A polyethylene fuel tank stands just behind a hot silencer on each side of the helicopter. Put a screen between them that keeps the tank below 60 °C.

Datum: the midpoint between two M4 threads, 70 mm apart vertically, in the inner face of the side frame. Forward of it, the tank's front is at 7 mm, the rear of the engine's air baffle at 28 mm, that of the silencer's flange at 30 mm and that of its can at 44 mm. Outboard of the frame's inner face, the tank reaches from 8 to 116 mm; in height, from 75 mm below the datum to 98 mm above. The engine's hood begins 77 mm above.

The frame is 8 mm thick. It has an opening whose rear edge is 7 mm forward of the datum and whose lower edge is 53 mm below it, with a 20 mm corner radius; upward it is clear. The screen has to pass through there.

Vibration is constant. Sixty a year, for both sides.

The screen must reflect heat, shed it to the air and weigh little, so it is a single laser-cut and bent sheet of 1 mm 5052-H32, which folds without cracking. It stays bare, as bright aluminium radiates little toward the tank.

The panel reaches 114 mm outward and is 150 mm high outside the frame, which covers the tank's front opposite the silencer and stays under the hood. It leaves about 27 mm of air to the silencer's can, and 10 mm both to the baffle and to the tank, so air can rise on both faces.

Where it passes through the frame it narrows to 96 mm, clear of the opening's lower edge and rounded corner. The wide part begins 4 mm outside the frame, so vibration can't make it chafe. The two inner corners where it begins have a 3 mm radius, which ends 1 mm short of the frame. In sharp corners constant vibration would start cracks, and a broken screen leaves the tank bare to the silencer.

A flange, 26 mm deep, turns aft along the frame's inner face, with two 4.5 mm holes 70 mm apart. The piece is symmetrical about its middle and fits left and right. Whether the tank stays below 60 °C is to be tested.

CAD program (FreeCAD, mm):

```python
"""Heat shield. Reaches out along x; its flange runs aft along z, against the side frame's inner face; y is vertical.
The origin lies 18 mm forward of the midpoint between the frame's two threads, and 1 mm inboard of the frame's inner face.
SHIELD_X, SHIELD_Z and SHIELD_SCREWS are places on the helicopter, counted aft from its mast and up from the ground."""

import math

import FreeCAD as App
import Part
from FreeCAD import Vector

CLEAR = {3: 3.4, 4: 4.5, 5: 5.5, 6: 6.6, 8: 8.4, 10: 11}  # clearance holes of metric screws
FRAME_T = 8
THIN_T = 1
BEND_R = 1.5
SHIELD_X, SHIELD_Z, SHIELD, SHIELD_FLANGE = -176, 375, (114, 150), (26, 96)  # between silencer and tank: width, height
SHIELD_SCREWS = [(-158, SHIELD_Z + up) for up in (-35, 35)]


def bend(radius, centre, y):
    """A quarter arc about (centre, centre) in the xz plane at y, from the flange to the plate."""
    mid = centre - radius * math.sqrt(0.5)
    return Part.Arc(
        Vector(centre - radius, y, centre),
        Vector(mid, y, mid),
        Vector(centre, y, centre - radius),
    ).toShape()


(width, height), (reach, length), t = SHIELD, SHIELD_FLANGE, THIN_T

# bent strip: an L section, extruded along y
y, c = -length / 2, BEND_R + t
plate_end = Part.makePolygon([Vector(c, y, 0), Vector(width, y, 0), Vector(width, y, t), Vector(c, y, t)])
flange_end = Part.makePolygon([Vector(t, y, c), Vector(t, y, reach), Vector(0, y, reach), Vector(0, y, c)])
section = Part.Wire(plate_end.Edges + [bend(BEND_R, c, y)] + flange_end.Edges + [bend(BEND_R + t, c, y)])
shield = Part.Face(section).extrude(Vector(0, length, 0))

# full-height plate, clear of the frame
plate = Part.makeBox(width - FRAME_T - 5, height, t, Vector(FRAME_T + 5, -height / 2, 0))
plate = plate.makeFillet(6, [e for e in plate.Edges if abs(e.Length - t) < 1e-6])
shield = shield.fuse(plate).removeSplitter()

corners = [Vector(FRAME_T + 5, side * length / 2, t / 2) for side in (-1, 1)]
inner = [e for e in shield.Edges if any(e.CenterOfMass.distanceToPoint(p) < 1e-3 for p in corners)]
shield = shield.makeFillet(3, inner)  # sharp inner corners would crack

for x, z in SHIELD_SCREWS:
    shield = shield.cut(Part.makeCylinder(CLEAR[4] / 2, t + 2, Vector(-1, z - SHIELD_Z, x - SHIELD_X), Vector(1, 0, 0)))

result = shield
Part.show(result)
```
